A robot's head pans ±60° and tilts ±15° over a fixed neck. This part is the visible neck. The datum is the flat top of the neck's bearing housing, on its axis.

- The housing is 42 mm in diameter, with two M2.5 threads on a 37 mm circle in its top, one in front and one behind.
- A 30 mm spindle head turns in the middle and stands above the housing.
- Pan and tilt axes cross 54 mm above the datum. The head's lower opening keeps 70 mm from that point. With the head level, its edge lies 62 mm behind the axis at a height of 21.5 mm, and 62 mm in front of it at 8 mm.
- The trunk's top has a 66 mm hole round the housing, with its edge 19 mm below the datum.
- No view into head or trunk may open at any angle, also behind when the head looks down.
- From the sides a screwdriver must reach the tilt joint above a height of 25 mm.
- 600 a year.

Since both axes cross in one point, a sphere about that point keeps an even gap while the head moves. I choose a radius of 68 mm, 2 mm inside the head's opening, with a 2.5 mm wall.

The bowl's rim lies 23 mm above the housing, low enough for the screwdriver. Behind, the head's edge lifts as it looks down, so from 12 mm back the rim climbs, by 15 mm at the sphere's edge.

The bowl alone does not keep the view closed. When the head looks down, its edge lifts to 39 mm: 1 mm above the rim straight behind, but up to 13 mm above it with the head panned by 60°, as the bowl does not turn along; a finger fits in there. When it looks up, the edge in front lifts 3 mm above the rim. So a ring of 1 mm black rubber carries the sphere on to a height of 42 mm all round, 3 mm above the highest edge. It leaves about 5 mm inside the lifted edge behind, too little for an adult's finger to go up into the head. A fingertip on the low rim can still push the rubber in, though, and be nipped as the edge comes down past the rim. So the tilt servo must be held to its rated 1.5 N m, which is about 21 N at the edge, 70 mm from the axis.

A moulded rim of that height would shut out the screwdriver. The head couldn't be lowered over it either: its front edge comes down 62 mm from the axis, where the bowl would reach 67 mm. The rubber reaches 64 mm there, and bends inward.

The ring is cut flat from sheet, as an arc of 144° between radii of 132 and 161 mm. It is taped inside the rim, from a height of 15 mm up, once the tilt servo's screws are in, and peels off for the screwdriver. Its ends meet behind, where the rim backs them.

Below, a short skirt of 32.3 mm radius enters the trunk's hole with 0.7 mm of play and goes 2 mm past its edge. A sleeve centres the bowl on the housing. Its floor, 2 mm thick, takes the two screws and clears the turning spindle by 0.8 mm.

It is injection moulded in ABS, open side toward the core, with rounded inside corners.

The model, in FreeCAD:

```python
"""Neck bowl. A bowl about the tilt axis on a short neck, along z from the top of the neck housing, to which it is screwed."""

import math
import FreeCAD as App
import Part
from FreeCAD import Vector

TILT_Z = 996
LIMB_WALL = 2.5
CORNER_R = 1  # inside corners and roots
CLEAR = {2.5: 2.9, 3: 3.4, 4: 4.5, 5: 5.5, 6: 6.6}  # clearance holes, ISO 273 medium
NECK_HOLE_D = 66
SADDLE_Z = 923
NECK_R, NECK_TOP, NECK_SKIRT = 68, 965, 2  # the skirt goes this far down into the trunk
NAPE = (12, 15)  # from this y back the bowl's rim rises, by so much at the sphere's edge
FRAME_TOP = 917
SPINDLE_HEAD_D = 30
HOUSING_D = 42
HOUSING_END_PCD = 37
NECK_HOUSING_L = 25
LEAD_IN = 0.5


def over_neck_bowl():
    """All that lies above the neck bowl's rim, in its frame. The rim is low at the sides, where the screwdriver passes; a rubber ring, taped inside, closes the view above it."""
    rim, far = NECK_TOP - FRAME_TOP - NECK_HOUSING_L, 2 * NECK_R
    points = [(-far, rim), (NAPE[0], rim), (far - NAPE[0], rim + 2 * NAPE[1]), (far - NAPE[0], far), (-far, far), (-far, rim)]
    side = Part.Face(Part.makePolygon([Vector(-far, y, z) for y, z in points]))
    return side.extrude(Vector(2 * far, 0, 0))


floor, sleeve, skirt = FRAME_TOP + NECK_HOUSING_L, HOUSING_D / 2 + 0.3, NECK_HOLE_D / 2 - 0.7
centre, hem, inner = TILT_Z - floor, SADDLE_Z - NECK_SKIRT - floor, NECK_R - LIMB_WALL


def at_radius(radius, r):
    return Vector(r, 0, centre - math.sqrt(radius ** 2 - r ** 2))


def sphere_arc(radius, start, end):
    return Part.Arc(start, at_radius(radius, (start.x + end.x) / 2), end)


def round_lines(before, corner, after, r):
    """Start, middle and end of the arc that rounds the corner between two lines."""
    u, v = (before - corner).normalize(), (after - corner).normalize()
    half = u.getAngle(v) / 2
    middle = (u + v).normalize() * (r / math.sin(half) - r)
    return corner + u * (r / math.tan(half)), corner + middle, corner + v * (r / math.tan(half))


def round_to_sphere(before, corner, after, r, radius):
    """Start, middle and end of the arc that rounds the corner between a line and the sphere's arc towards after."""
    pivot = Vector(0, 0, centre)
    u = (before - corner).normalize()
    side = after - corner
    side = (side - u * side.dot(u)).normalize()
    # the arc's centre is r from the line and r from the sphere, on the line's side of it
    reach = radius - r if (before - pivot).Length < radius else radius + r
    base = corner + side * r
    b = (base - pivot).dot(u)
    c = (base - pivot).Length ** 2 - reach ** 2
    o = base + u * (math.copysign(math.sqrt(b ** 2 - c), b) - b)
    return o - side * r, o + (corner - o).normalize() * r, pivot + (o - pivot).normalize() * radius


foot, trough = at_radius(NECK_R, sleeve + 0.3), at_radius(inner, sleeve + 2.3)
skirt_in, skirt_out = at_radius(NECK_R, skirt - 2.2), at_radius(NECK_R, skirt)
hem_in, hem_out = Vector(skirt - 1.9, 0, hem), Vector(skirt - 0.3, 0, hem)
ledge_top, ledge = Vector(SPINDLE_HEAD_D / 2 + 0.8, 0, 2), Vector(SPINDLE_HEAD_D / 2 + 0.8, 0, 0)
shoulder, seat = Vector(sleeve + 2, 0, 2), Vector(sleeve, 0, 0)
rim_out, rim_in = Vector(NECK_R, 0, centre), Vector(inner, 0, centre)

trough_arc = round_to_sphere(shoulder, trough, rim_in, CORNER_R, inner)
skirt_in_arc = round_to_sphere(hem_in, skirt_in, foot, CORNER_R, NECK_R)
skirt_out_arc = round_to_sphere(hem_out, skirt_out, rim_out, CORNER_R, NECK_R)
seat_arc = round_lines(ledge, seat, foot, sleeve - HOUSING_D / 2 + LEAD_IN)  # it ends at the housing's chamfer
foot_arc = round_to_sphere(seat, foot, skirt_in, 2 * CORNER_R, NECK_R)
shoulder_arc = round_lines(trough, shoulder, ledge_top, 2 * CORNER_R)

profile = [
    Part.LineSegment(trough_arc[0], shoulder_arc[0]),
    Part.Arc(*shoulder_arc),
    Part.LineSegment(shoulder_arc[2], ledge_top),
    Part.LineSegment(ledge_top, ledge),
    Part.LineSegment(ledge, seat_arc[0]),
    Part.Arc(*seat_arc),
    Part.LineSegment(seat_arc[2], foot_arc[0]),
    Part.Arc(*foot_arc),
    sphere_arc(NECK_R, foot_arc[2], skirt_in_arc[2]),
    Part.Arc(*reversed(skirt_in_arc)),
    Part.LineSegment(skirt_in_arc[0], hem_in),
    Part.LineSegment(hem_in, hem_out),
    Part.LineSegment(hem_out, skirt_out_arc[0]),
    Part.Arc(*skirt_out_arc),
    sphere_arc(NECK_R, skirt_out_arc[2], rim_out),
    Part.LineSegment(rim_out, rim_in),
    sphere_arc(inner, rim_in, trough_arc[2]),
    Part.Arc(*reversed(trough_arc)),
]
face = Part.Face(Part.Wire([curve.toShape() for curve in profile]))
bowl = face.revolve(Vector(0, 0, 0), Vector(0, 0, 1), 360)
bowl = bowl.cut(over_neck_bowl())
for y in (HOUSING_END_PCD / 2, -HOUSING_END_PCD / 2):
    bowl = bowl.cut(Part.makeCylinder(CLEAR[2.5] / 2, 4, Vector(0, y, -1)))

result = bowl
Part.show(result)
```
